The left drive wheel (left as seen from below, with forward up) hangs on a gearcase that swings 13° about its motor. Design the half toward the robot's middle. Datum: motor shaft; u forward, v toward the floor, w outward from the motor's face. Seen from the wheel, forward is right.

- Motor: 32 across, 6.2 boss, two M2.5 holes 22 apart, on a line 50° below forward.
- Pins 2 x 20 at (11.0, −9.3), (24.9, −5.2), (27.6, 8.9); gears 22.4 across, from w 2.6, 6.3, 10.
- Axle at (42, 19), ending at w −2.5; bush 6 x 10 x 4 from w −1, 7 N.
- Other half from w 10; 2.9 screws at (−4, −20), (8, 19), (63, 18.5).
- Pivot bore 35.2, w −7.5 to −5.5.
- Spring, 11 across, 5.1 N, on (52, 1) at w 10. A ledge at v 22, beyond u 59.5, stops the arm.

Grease inside, grit outside. 100,000 yearly.

The case is acetal, injection moulded and parted at w 10, with the mould cut for a shrinkage of about 2%. Motor, pins and bush carry everything that turns fast, so ABS would be strong enough, but the grease and the bush's oil rule it out: the bush stretches its bore by 0.8% and the pins theirs by 1%, and ABS under such a lasting strain can crack in oil. Acetal withstands both. The other half grips its own bush just as tightly, so its designer is asked for acetal too. Walls are 1.5 mm with 1° of draft. The outline runs 13.5 mm round each pin, which leaves about 0.6 mm beside the gears.

A sleeve holds the motor's can over 7.9 mm. Its end is a collar 34.8 across that turns in the 35.2 bore, so motor and pivot share one axis. The pins press into 1.98 holes in bosses that end 0.2 mm short of each gear.

The bush presses into a 9.92 bore. Behind it the boss is closed, which keeps grit from the axle's end. Spigots 1 mm high at the three screws locate the other half. The third screw's lug has a radius of 3.5 and so reaches v 22, where it lands on the ledge. Half of an 8.6 mm peg centres the spring.

The part in CadQuery (millimetres):

```python
"""Left inner gearcase, in acetal, at its size after shrinkage. x is u and y is v; z is w until the mirroring at the end, after which z runs against w, toward the robot's middle."""

import math
import cadquery as cq

SIDES = (-1, 1)
WALL = 2
THIN = 1.5
DRAFT = 0.6
CASE_DRAFT = 1
THIN_COVE = THIN / 2
BOSS_D = 5.8
PILOT_D = 2.3
PIN_TIGHT_D = 1.98
PIN_BOSS_D = 4.8
PIN_FLOOR = 0.7
SEAM_Z = 38
MOTOR_D = 32
MOTOR_BOSS_D = 6.2
MOTOR_SCREW_R = 11
MOTOR_SCREW_D = 2.5
MODULE, PINION_TEETH, WHEEL_TEETH = 0.6, 12, 36
FINAL_MODULE = 0.8
FINAL_TEETH = 32
GEAR_STEP = 3.7
FIRST_GEAR = 2.6
END_PLAY = 0.2
CENTRES = MODULE * (PINION_TEETH + WHEEL_TEETH) / 2
FINAL_CENTRES = FINAL_MODULE * (PINION_TEETH + FINAL_TEETH) / 2
AXLE_Y = -32
AXLE_Z = 57
AXLE_D = 6
AXLE_X = 68.5
BUSH_D, BUSH_L, BUSH_ZS = 10, 4, (-1, 18)  # sintered bush 6 x 10 x 4; both stand proud of the case's walls
PIVOT_Y = -74
CASE_X, CASE_W, CASE_NOSE_R, CASE_BOSS_R = 71, 20, 16.5, 6.5
CASE_MOTOR_R = 19
CASE_GEAR_R = 13.5
CASE_CORNER_R = 3.5
COLLAR_R = 17.4
CASE_SCREWS = [(-4, -20), (8, 19), (63, 18.5)]  # from the pivot; the last is the lug that stops on the chassis
CASE_SEAT_CORNERS = [(30, 4.5), (56, 4.5), (30, 17)]
FIRST_GEAR_ANGLE, LAST_GEAR_ANGLE, WHEEL_MOTOR_ANGLE = -40, 215, 50
WHEEL_SPRING_Y = -22
WHEEL_SPRING_D = 11
ARM_WELL = (65.5, 96.5, -93.5, -1)


def polar(r, angle, about=(0, 0)):
    return about[0] + r * math.cos(math.radians(angle)), about[1] + r * math.sin(math.radians(angle))


def bearing(a, b):
    """Direction from a to b, in degrees."""
    return math.degrees(math.atan2(b[1] - a[1], b[0] - a[0]))


AXLE = (AXLE_Y - PIVOT_Y, AXLE_Z - SEAM_Z)  # in the gearcase: x forward and y toward the floor, from the pivot
GEAR_1, GEAR_3 = polar(CENTRES, FIRST_GEAR_ANGLE), polar(FINAL_CENTRES, LAST_GEAR_ANGLE, AXLE)
GEAR_2 = polar(CENTRES, bearing(GEAR_1, GEAR_3) - math.degrees(math.acos(math.dist(GEAR_1, GEAR_3) / 2 / CENTRES)), GEAR_1)  # well clear of the pinion
GEAR_ZS = [FIRST_GEAR + k * GEAR_STEP for k in range(3)]  # from the motor's face
AXLE_Z0 = AXLE_X - CASE_X
SEAT_V = CASE_SEAT_CORNERS[1][1] - CASE_CORNER_R

seam, collar_z = CASE_W / 2, ARM_WELL[0] + 0.6 - CASE_X


def belt(circles, grow=0):
    """The outline of a belt round circles (centre, radius), given anticlockwise, on the seam."""
    circles = [(c, r + grow) for c, r in circles]
    spans = list(zip(circles, circles[1:] + circles[:1]))
    normals = [bearing(a, b) - math.degrees(math.acos((ra - rb) / math.dist(a, b))) for (a, ra), (b, rb) in spans]
    first, first_r = circles[0]
    outline = cq.Workplane("XY", origin=(0, 0, seam)).moveTo(*polar(first_r, normals[-1], first))
    for ((a, ra), (b, rb)), before, normal in zip(spans, normals[-1:] + normals, normals):
        middle = before + (normal - before) % 360 / 2
        outline = outline.threePointArc(polar(ra, middle, a), polar(ra, normal, a)).lineTo(*polar(rb, normal, b))
    return outline.close()


def cores(d, places, z0, z1, lead_in=0, lean=0):
    """Round pins from z0 to z1, with a lead-in at z0; lean narrows them toward z1."""
    mouth = [(d / 2 + min(lead_in, 0.4), z0), (d / 2, z0 + math.copysign(lead_in, z1 - z0))] if lead_in else [(d / 2, z0)]
    tip = (d / 2 - abs(z1 - z0) * math.tan(math.radians(lean)), z1)
    pin = (
        cq.Workplane("XZ")
        .polyline([(0, z0), *mouth, tip, (0, z1)])
        .close()
        .revolve(360, (0, 0, 0), (0, 1, 0))
        .val()
    )
    return cq.Workplane("XY").pushPoints(places).eachpoint(lambda at: pin.moved(at))


def gearcase_block(grow=0, lean=0):
    """The gearcase's outline, from the seam to the face."""
    corner = lambda at: (at, CASE_CORNER_R)
    tail = belt([((0, 0), CASE_MOTOR_R), corner(CASE_SCREWS[0]), (GEAR_1, CASE_GEAR_R), (GEAR_2, CASE_GEAR_R), (GEAR_3, CASE_GEAR_R), corner(CASE_SCREWS[1])], grow)
    seat = belt([corner(at) for at in (*CASE_SEAT_CORNERS[:2], CASE_SCREWS[2], CASE_SEAT_CORNERS[2])], grow)
    return (
        tail.extrude(-seam, taper=lean)
        .union(seat.extrude(-seam, taper=lean))
        .union(cores(2 * (CASE_NOSE_R + grow), [AXLE], seam, 0, lean=lean))
    )


# half of the spring's peg
u = WHEEL_SPRING_Y - PIVOT_Y
peg = (
    cq.Workplane("XZ", origin=(u, SEAT_V + 1, seam))
    .circle((WHEEL_SPRING_D - 2.4) / 2)
    .extrude(5)
    .intersect(
        cq.Workplane("XY", origin=(u, SEAT_V, seam))
        .rect(2 * WHEEL_SPRING_D, 7)
        .extrude(-seam, taper=3 * CASE_DRAFT)
    )
)

# the tray's inside, with its outer and its inner corners rounded
inside = (
    gearcase_block(-THIN)
    .cut(cores(2 * CASE_CORNER_R - 0.6, CASE_SCREWS, seam, 0))
    .faces(">Z")
    .wires()
    .toPending()
    .offset2D(-1)
    .offset2D(2)
    .offset2D(-1)
    .extrude(THIN - seam, combine=False, taper=CASE_DRAFT)
    .faces("<Z")
    .edges()
    .fillet(THIN_COVE)
)

case = gearcase_block(lean=CASE_DRAFT).faces("<Z").edges().chamfer(0.4).union(peg).cut(inside)

# sleeve round the motor, and the pivot's collar
motor = cores(MOTOR_D + 0.3, [(0, 0)], 0, collar_z - 3, lean=-CASE_DRAFT).faces(">Z").edges().fillet(THIN_COVE)
case = (
    case.union(cores(2 * CASE_MOTOR_R - 1.5, [(0, 0)], 0, collar_z, lean=CASE_DRAFT))
    .union(cores(2 * COLLAR_R, [(0, 0)], collar_z, collar_z - 3, lean=CASE_DRAFT))
    .cut(motor)
)

# the axle's bush
bush_z = BUSH_ZS[0] + BUSH_L - 0.2
axle_boss = cores(2 * CASE_BOSS_R, [AXLE], 0, AXLE_Z0 - WALL, lean=DRAFT).faces("<Z").edges().fillet(0.6)
case = (
    case.union(axle_boss)
    .union(cores(2 * CASE_BOSS_R, [AXLE], THIN, bush_z, lean=CASE_DRAFT))
    .cut(cores(BUSH_D - 0.08, [AXLE], bush_z, BUSH_ZS[0], 1))
    .cut(cores(AXLE_D + 0.8, [AXLE], BUSH_ZS[0], AXLE_Z0 - 0.5, lean=CASE_DRAFT))
)

# the gears' pins
for at, z in zip((GEAR_1, GEAR_2, GEAR_3), GEAR_ZS):
    case = case.union(cores(PIN_BOSS_D, [at], z - END_PLAY, THIN, lean=-DRAFT))
    case = case.cut(cores(PIN_TIGHT_D, [at], z - END_PLAY, PIN_FLOOR, 0.3))
case = case.cut(cores(PIN_TIGHT_D + 0.02, [GEAR_3], GEAR_ZS[1] - 1, GEAR_ZS[2], lean=-DRAFT))  # the deepest hole is drafted above its seat

# centring hole and two screw holes for the flat motor's face
case = case.cut(cores(MOTOR_BOSS_D + 0.15, [(0, 0)], 0, THIN, 0.3))
case = case.cut(cores(MOTOR_SCREW_D + 0.3, [polar(s * MOTOR_SCREW_R, WHEEL_MOTOR_ANGLE) for s in SIDES], 0, THIN))

# spigots that locate the other half, and the drafted holes in which tapping screws form their threads
case = case.union(cores(BOSS_D - 1, CASE_SCREWS, seam, seam + 1, lean=CASE_DRAFT))
case = case.cut(cores(PILOT_D + 0.05, CASE_SCREWS, seam + 1, THIN, 0.3, DRAFT))

result = case.mirror("XY")
```
